A servomotor's rotor is balanced by drilling metal away, but neither its magnets nor its sheets may be drilled. One of these parts goes at each end of the core to be drilled instead.

- Datum: the core's end face.
- The shaft's seat is knurled, 22.2 mm over the crests. At one end a shoulder stands 3 mm from the core.
- The magnets' ends lie between radii 16.8 and 20.3 mm and should be backed, so that they can't creep out.
- The rotor is 41 mm across and must pass a 42 mm stator bore.
- The part must not draw flux from the magnets.
- Each end must be able to lose 15 g mm.
- Speed is up to 5,000 rpm.

Two per motor make 60,000 a year.

Steel would be cheap, but it would short the magnets' flux at the core's ends. Aluminium isn't magnetic, yet each hole would take away little mass. Brass avoids both: it is non-magnetic and, at 8.5 g/cm³, three times as dense as aluminium.

A 5 mm hole 2 deep at radius 16 removes 39 mm³, or 0.33 g, which is 5.3 g mm. Three or four such holes side by side cover the 15 g mm asked for. They must be flat-bottomed, cut with a centre-cutting end mill, which leaves 1 mm of brass over the core. A common 118° drill, 2 mm deep at its full width, would run its point 1.5 mm further, and so 0.5 mm into the sheets.

The outside is 40 mm. That covers nearly all of the magnets' end faces and stays 0.5 mm inside the rotor's own radius. The thickness is 3 mm and fills the space up to the shoulder. The 22 mm bore is pressed over the knurl, so it needs no screw or key, and its chamfers help it to start. It is a plain ring, bored and parted from brass tube.

CAD program (CadQuery, mm):

```python
"""Balancing plate."""

import cadquery as cq

EDGE = 0.3
CORE_SEAT_D = 22
BALANCE_D = 40
BALANCE_T = 3

plate = (
    cq.Workplane("XY")
    .circle(BALANCE_D / 2)
    .circle(CORE_SEAT_D / 2)
    .extrude(BALANCE_T)
    .faces(">Z")
    .edges()
    .chamfer(EDGE)
    .faces("<Z")
    .edges(cq.selectors.RadiusNthSelector(0))
    .chamfer(EDGE)
)

result = plate
```
